- Foot of a bench machine that turns work under a welding torch. It joins everything to the bench.
- Datum: its centre at bench level; front is -y.
- Two uprights: M6 screws from above at x ±105, y -18 and -117, with no access for a spanner below.
- Control box, carried 3 mm clear of the top face: M4 screws from above at (-23.5, -119), (37.5, -115), (-23.5, -45) and (50.5, -35).
- Four screws in the box's floor, at x -8 and 32, y -87.5 and -27.5, are driven from below.
- Torch stand: M6 bolts on a 40 mm square, centred at x ±92.5, y 127.5.
- Bench: M6 bolts, reached from above.
- Load: about 20 kg of machine and work, with a 10 N m tilting moment.
- Room: 300 x 360 mm, top face at most 35 mm up. Spatter and dust.
- 3,000 a year.

The base must be a flat, stiff platform with room for fasteners below. One sheet of 3 mm S235 does this as a hat section, 270 x 319 mm: a deck 244 mm wide and 31 mm high, two side walls and two bench flanges. Laser and four bends make it without welding or a press tool.

The bench holes, 7 mm on 258 x 259 mm, lie in the flanges, where a driver reaches them from above.

The uprights' holes are 8.7 mm, for self-clinching M6 nuts, since nobody can hold a loose nut under the deck. Four 7.1 mm holes take pressed-in standoffs, which carry the box 3 mm up. Four 8 mm holes let a driver reach the screws in the box's floor. Torch-stand holes are tapped M6, in both rear corners. The outer ones, at x ±112.5, are too near the bends for nuts: the deck's underside is flat only to x ±116, 3.5 mm from their centres, but an M6 nut reaches 5 mm and its washer 6 mm, so neither would seat flat. A bolt in a thread needs only its own 3 mm. Three turns in the 3 mm deck yield at about 5 kN, twice the pull of a bolt tightened to 3 N m.

Holes near the bends are drilled after bending, so that they stay round and in place; the torch stand's are tapped then too. The flange corners are trimmed by 4 x 15 mm. Blue powder coat resists the shop's dirt; plugs keep it out of the torch stand's threads.

The part in FreeCAD (millimetres):

```python
"""Base."""

import FreeCAD as App
import Part
from FreeCAD import Vector

SIDES = (-1, 1)  # left, right
SHEET, BEND_R = 3, 3
AXIS_Y = -27
CLINCH = {4: (5.4, 7.9, 2), 6: (8.7, 11, 4)}  # self-clinching nuts: shank, body, height
BASE_L, BASE_W = 319, 270
DECK_W, DECK_Z = 244, 31
FLANGE_CUT = (4, 15)
BENCH_HOLE, BENCH_GRID = 7, (258, 259)
STAND_HOLE, STAND_GRID, STAND_AT = 6, 40, (92.5, 127.5)  # M6 threads for a torch stand in either rear corner: the bends leave no room for nuts
UPRIGHT_X = 89.5
FOOT_HOLES = [(15.5, 9), (15.5, -90)]
BOX_W = 122
BOX_LIFT = 3
BOX_AT = Vector(UPRIGHT_X - BOX_W / 2, -73, DECK_Z + BOX_LIFT)
BOX_SCREWS, BOX_STANDOFF_D = [(-52, -46), (9, -42), (-52, 28), (22, 38)], 7.1  # where a driver reaches the floor of the full box
SUPPLY_AT = (-16.5, 15.5)
SUPPLY_GRID = (40, 60)
DRIVER_HOLE = 8


def bent(path, t, r):
    """Section of a sheet t thick that lies left of the path, with the inner radius r at each bend."""
    near = [Vector(*p) for p in path]
    ways = [(b - a).normalize() for a, b in zip(near, near[1:])]
    normals = [Vector(-d.y, d.x, 0) for d in ways]
    pairs = list(zip(normals[:1] + normals, normals + normals[-1:]))
    far = [p + (a + b) * (t / (1 + a.dot(b))) for p, (a, b) in zip(near, pairs)]
    sides = []
    for side, left_r, right_r in ((near, r + t, r), (far, r, r + t)):
        edges = []
        start = side[0]
        for corner, (a, b) in list(zip(side, pairs))[1:-1]:
            radius = left_r if a.cross(b).z > 0 else -right_r  # negative in a right turn
            centre = corner + (a + b) * (radius / (1 + a.dot(b)))
            first, last = centre - a * radius, centre - b * radius
            middle = centre + (corner - centre).normalize() * abs(radius)
            edges.append(Part.LineSegment(start, first).toShape())
            edges.append(Part.Arc(first, middle, last).toShape())
            start = last
        edges.append(Part.LineSegment(start, side[-1]).toShape())
        sides.append(edges)
    head = Part.LineSegment(far[0], near[0]).toShape()
    tail = Part.LineSegment(near[-1], far[-1]).toShape()
    return Part.Face(Part.Wire(sides[0] + [tail] + sides[1][::-1] + [head]))


def grid(x, y, dx, dy):
    """Corners of a dx by dy rectangle centred on x, y."""
    return [(x + sx * dx / 2, y + sy * dy / 2) for sx in SIDES for sy in SIDES]


def holes(points, d):
    """Cylinders through the whole height of the base."""
    return [Part.makeCylinder(d / 2, DECK_Z, Vector(x, y, 0)) for x, y in points]


inside, under = DECK_W / 2 - SHEET, DECK_Z - SHEET
hat = bent([(-BASE_W / 2, 0), (-inside, 0), (-inside, under), (inside, under), (inside, 0), (BASE_W / 2, 0)], SHEET, BEND_R)
hat.rotate(Vector(0, 0, 0), Vector(1, 0, 0), 90)
hat.translate(Vector(0, -BASE_L / 2, 0))
base = hat.extrude(Vector(0, BASE_L, 0))

cuts = []
for sx in SIDES:
    for sy in SIDES:
        x, y = sx * BASE_W / 2, sy * BASE_L / 2
        corner = Part.makePolygon([Vector(x, y, 0), Vector(x - sx * FLANGE_CUT[0], y, 0), Vector(x, y - sy * FLANGE_CUT[1], 0), Vector(x, y, 0)])
        cuts.append(Part.Face(corner).extrude(Vector(0, 0, DECK_Z)))
cuts += holes(grid(0, 0, *BENCH_GRID), BENCH_HOLE)
for side in SIDES:
    cuts += holes(grid(side * STAND_AT[0], STAND_AT[1], STAND_GRID, STAND_GRID), STAND_HOLE)
cuts += holes([(side * (UPRIGHT_X + x), AXIS_Y + y) for side in SIDES for x, y in FOOT_HOLES], CLINCH[6][0])
cuts += holes([(BOX_AT.x + x, BOX_AT.y + y) for x, y in BOX_SCREWS], BOX_STANDOFF_D)  # for the control box
cuts += holes(grid(BOX_AT.x + SUPPLY_AT[0], BOX_AT.y + SUPPLY_AT[1], *SUPPLY_GRID), DRIVER_HOLE)  # the power supply's screws come out through the deck
base = base.cut(cuts).removeSplitter()

result = base
Part.show(result)
```
